Behind the backrest of a two-person vehicle bench, two ribs fill the wedge between the leaning back board and an upright bulkhead with a steel post behind it. Take the bulkhead's face and the deck as datums. The back of the board lies 140 mm forward at 15 mm height and 35 mm forward at 436 mm, leaning 14°. Screws of 4.8 mm come through the bulkhead at 156 and 296 mm height and reach 20 mm in. Others come square through the board at 83 and 375 mm and reach 23 mm in. Each rib must pass 4.4 kN from the board to the post. It's a dry cabin, and we need 200 a year.

The load presses the rib between two faces, so a flat piece on edge does the job. Plywood 18 mm thick takes screws in its edge, and 4.4 kN spread over the 421 mm long rear edge is only about 0.6 MPa.

The outline is the wedge itself: 140 mm deep at the bottom, 35 mm at the top, with corners rounded to 3 mm. It starts 15 mm above the deck, so it doesn't have to fit the floor as well.

Pilot holes of 3.8 mm are drilled into the edges, 22 mm deep from the bulkhead and 25 mm from the board, the latter square to the 14° slope. Edge screws in plywood are weak in pull, but here they only locate the rib while the load pushes it home. It is routed from sheet and painted.

The model, in build123d:

```python
"""Back rib, drawn flat: x runs rearward, y up and z through its thickness. The bulkhead's face is x = 1425, and the deck is y = 744."""

import math
from build123d import *

def sin(degrees):
    return math.sin(math.radians(degrees))


def cos(degrees):
    return math.cos(math.radians(degrees))


def tan(degrees):
    return math.tan(math.radians(degrees))


X = Vector(1, 0, 0)
Z = Vector(0, 0, 1)
UP = (Align.CENTER, Align.CENTER, Align.MIN)
TAPPER_PILOT = 3.8
ARCH_R = 432
SILL = (80, 140, 2)
BASE_Z = 170
SILL_TOP = BASE_Z + SILL[1]
DECK_T = 2
DECK_Z = SILL_TOP + ARCH_R
DECK_TOP = DECK_Z + DECK_T
BULKHEAD_Y = 1425
BACK_TOP = 1180
BACK = (860, 555, 60)
BACK_AT = (1270, 735)
BACK_TILT = 14
BACK_BOARD_T = 9
BACK_RIB_T = 18
BACK_RIB_ZS = (900, 1040)
BACK_SCREWS = (-180, 120)


def draw(piece):
    return ThreePointArc(*piece) if len(piece) == 3 else Line(*piece)


def closed(*items):
    """A sketch whose outline runs through points, lines and arcs in turn."""
    pieces = [[item] if isinstance(item, tuple) else item for item in items]
    with BuildSketch() as sketch:
        with BuildLine():
            for piece, following in zip(pieces, pieces[1:] + pieces[:1]):
                if len(piece) > 1:
                    draw(piece)
                if math.dist(piece[-1], following[0]) > 1e-6:
                    Line(piece[-1], following[0])
        make_face()
    return sketch.sketch


def rounded(points, radius):
    with BuildSketch() as sketch:
        add(closed(*points))
        fillet(sketch.vertices(), radius)
    return sketch.sketch


def at(point, way=Z, across=None):
    """The place whose z axis points along way."""
    return Plane(origin=point, x_dir=across, z_dir=way).location


def polar(radius, angle, z=0):
    return (radius * cos(angle), radius * sin(angle), z)


def rods(points, way, d, length, mode=Mode.ADD):
    with Locations(*[at(point, way) for point in points]):
        Cylinder(d / 2, length, align=UP, mode=mode)


def holes(points, way, d, depth):
    rods(points, way, d, depth, Mode.SUBTRACT)


def behind(z):
    return (BACK_AT[0] + BACK_BOARD_T / cos(BACK_TILT) + (z - BACK_AT[1]) * tan(BACK_TILT), z)
low, high = DECK_TOP + 15, BACK_TOP
with BuildPart() as part:
    extrude(rounded([behind(low), (BULKHEAD_Y, low), (BULKHEAD_Y, high), behind(high)], 3), BACK_RIB_T)
    holes([(BULKHEAD_Y, z, BACK_RIB_T / 2) for z in BACK_RIB_ZS], -X, TAPPER_PILOT, 22)
    levels = [BACK_AT[1] + (BACK[1] / 2 + v) * cos(BACK_TILT) - BACK_BOARD_T * sin(BACK_TILT) for v in BACK_SCREWS]
    holes([(*behind(z), BACK_RIB_T / 2) for z in levels], polar(1, -BACK_TILT), TAPPER_PILOT, 25)

result = part.part
```
